The starboard navigation light sits in the leading edge of a foam wing and needs a transparent cover that restores the wing's outline.

Datum: the pocket's rear inboard corner, on its floor; x outboard, y forward, z up. The pocket's walls are x = 0 and y = 0. The wing's leading edge crosses the first at y = 26 and the second at x = 50, and lies about 2 mm below the floor. The floor ends on a line from (0, 21.5) to (41.5, 0); ahead of it the foam is missing through the wing's whole thickness, and your part must fill that too. The wing's upper surface is 7.3 mm above the floor at the corner and 3.6 mm at (0, 18). Surface data is attached.

The light board, 0.8 mm thick, lies on the floor from x = 6 to 22, and from y = 2 to a front edge that slants from y = 17 at x = 6 to y = 9 at x = 22, with low lamps on top. The cover stays in for good, meets grass and twigs at landing, and should look dark when unlit. 10,000 a year.

The outer face is the wing's own surface, so air and eye see no step. Smoked polycarbonate hides the board by day, lets the lamp through, and survives twigs at the leading edge. Smoke costs some brightness, which has to be checked at dusk.

Over the board the lens is a shell with a 1.2 mm skin and 1.2 mm walls along the inboard and rear sides. The walls stand on the pocket's floor, so they set the height and carry the glue.

Ahead of the floor the lens becomes a solid nose that wraps the leading edge to the underside. It is about 4 mm deep from front to back and takes the knocks. It cools more slowly than the 1.2 mm walls, so slight sinking is possible there.

The sides have 0.6 degrees of draft and the hollow 1 degree. Both open downward, so injection moulding needs no slide.

CAD program (CadQuery, mm):

```python
"""Starboard wing lens, in the wing's coordinates: x to port, y aft from the nose, z up.

The brief's datum lies at (-176, 180, 20.2); its x and y run the opposite way.
"""

import math
import cadquery as cq

WING_ROWS = [
    (-12, 6, 15, 284, 23, 15, 14.8, 3, 0),
    (0, 3.5, 15, 284, 23, 15, 15.5, 3, 0),
    (12, 6, 15, 284, 23, 15, 14.8, 3, 0),
    (21, 12.5, 15.1, 284, 23, 14.9, 13.6, 3, 0),
    (28, 21, 15.3, 284, 23, 14.8, 12.2, 3, 0),
    (37, 34.5, 15.7, 284, 23, 14.7, 10, 3, 0),
    (54, 62.5, 16.8, 284, 22.6, 14.4, 6.8, 3, 0),
    (65, 78, 17.5, 284, 22.6, 14.2, 5.7, 3, 0.7),
    (80, 93.5, 18, 285.5, 22.7, 13.5, 4.6, 3.5, 1.4),
    (96, 107.5, 18, 289.5, 22.8, 12.5, 4.1, 3.5, 1.4),
    (117, 122, 18, 295, 23, 11.4, 3.7, 3.5, 1.4),
    (145, 138, 18, 302, 23.4, 10.1, 3.4, 3.5, 1.4),
    (176, 154, 18, 310, 24, 8.8, 3.4, 3.5, 1.4),
    (222, 178, 18, 322, 24.8, 7.2, 3.3, 3.5, 1.4),
    (267, 201.5, 18, 333.5, 25.8, 5.9, 2.9, 3.5, 1.4),
    (283, 211, 18.3, 339.5, 28, 5.5, 2.9, 3.5, 0.8),
    (295, 221, 20.2, 346, 33, 5.1, 3, 3.5, 0),
    (305, 236, 23.8, 352.5, 41, 5, 3.3, 4.2, 0),
    (313, 255, 30.3, 358.5, 52, 5, 4, 5.3, 0),
    (319, 274.5, 39.5, 363, 63, 5.2, 4.4, 6, 0),
    (324, 297, 53, 367, 74, 5.2, 4.6, 6.6, 0),
    (327.5, 316, 67, 370, 83, 5.2, 4.6, 7, 0),
    (330, 331, 80, 373, 92, 5.2, 4.6, 7, 0),
]
WING_STATIONS = [0, 8, 16, 23, 30, 38, 46, 54, 63, 73, 84, 96, 110, 125, 142, 160, 180, 200, 220, 240,
                 256, 270, 281, 290, 297, 303, 308, 312, 316, 319, 322, 325, 327.5, 330]
WING_LENS = [(176, 148), (176, 180), (237, 180)]
WING_LENS_Z, LENS_WALL = 20.2, 1.2
LENS_NOSE, LENS_NOSE_Z = [(176, 148), (237, 180), (217.5, 180), (176, 158.5)], 13  # where it wraps the leading edge


def between(rows, at):
    """The row at any place, on smooth curves that pass through the rows and never overshoot them."""
    rates = [[(v - u) / (b[0] - a[0]) for u, v in zip(a, b)] for a, b in zip(rows, rows[1:])]
    inner = [[2 * p * q / (p + q) if p * q > 0 else 0 for p, q in zip(a, b)] for a, b in zip(rates, rates[1:])]
    slopes = [rates[0], *inner, rates[-1]]
    k = min(max(sum(row[0] <= at for row in rows) - 1, 0), len(rows) - 2)
    h = rows[k + 1][0] - rows[k][0]
    t = (at - rows[k][0]) / h
    return [(1 + 2 * t) * (1 - t) ** 2 * a + t * (1 - t) ** 2 * h * p + t * t * (3 - 2 * t) * b + t * t * (t - 1) * h * q
            for a, b, p, q in zip(rows[k], rows[k + 1], slopes[k], slopes[k + 1])][1:]


def reflex_share(t):
    """Nothing at the nose and at the trailing edge, and 1 at four fifths of the chord."""
    return 12.2 * t ** 4 * (1 - t)


def wing_section(x, grow=0.0):
    """The reflexed aerofoil at x; grow thickens it by that wall."""
    y0, z0, y1, z1, above, below, edge, reflex = between(WING_ROWS, abs(x))
    sweep = between(WING_ROWS, abs(x) + 0.5)[0] - between(WING_ROWS, abs(x) - 0.5)[0]
    y0 -= grow * math.hypot(1, sweep)
    steps, edges = [k / 12 for k in range(13)], []
    for height, lip in ((above + grow * 1.05, edge / 2), (-below - grow * 1.05, -edge / 2)):
        def point(s):
            t = s * s
            return cq.Vector(x, y0 + (y1 - y0) * t, z0 + (z1 - z0 + lip) * t + 2.9 * height * s * (1 - t) ** 1.3 - reflex * reflex_share(t))
        ways = [cq.Vector(0, 0, 2.9 * height), (point(1) - point(0.98)) * 50]
        edges.append(cq.Edge.makeSpline([point(s) for s in steps], tangents=ways, parameters=steps, scale=False))
    return cq.Wire.assembleEdges([edges[0], cq.Edge.makeLine(edges[0].endPoint(), edges[1].endPoint()), edges[1]])


def wing_skin(x0, x1, grow=0.0):
    return cq.Solid.makeLoft([wing_section(x, grow) for x in WING_STATIONS if x0 <= x <= x1])


def wing_lens_room(inset):
    """The hollow over the light board, that far inside the lens."""
    (x0, y0), (x1, y1) = LENS_NOSE[3], LENS_NOSE[2]
    return (
        cq.Workplane("XY", origin=(0, 0, WING_LENS_Z - 0.5))
        .polyline([(x0, y0 - inset * 1.1), (x1 + inset * 2.2, y1), (x0, y1)])
        .close()
        .offset2D(-inset, "intersection")
        .extrude(14, taper=1)
        .intersect(cq.Workplane(obj=wing_skin(160, 256, -inset)))
    )


def lens_bed():
    """The foam that the lens stands on, behind its nose."""
    (x0, y0), (x1, y1) = LENS_NOSE[3], LENS_NOSE[2]
    dx, dy = (x1 - x0) / 2, (y1 - y0) / 2
    return (
        cq.Workplane("XY", origin=(0, 0, WING_LENS_Z))
        .polyline([(x0 - dx, y0 - dy), (x1 + 2 * dx, y1 + 2 * dy), (x0 - dx, y1 + 2 * dy)])
        .close()
        .extrude(LENS_NOSE_Z - 3 - WING_LENS_Z, taper=-1)
    )


def make_port_wing_lens():
    return (
        cq.Workplane("XY", origin=(0, 0, LENS_NOSE_Z))
        .polyline(WING_LENS[::-1])
        .close()
        .offset2D(0.08, "intersection")
        .extrude(20, taper=0.6)
        .intersect(cq.Workplane(obj=wing_skin(160, 256)))
        .cut(lens_bed())
        .cut(wing_lens_room(LENS_WALL))
    )


result = make_port_wing_lens().mirror("YZ")
```
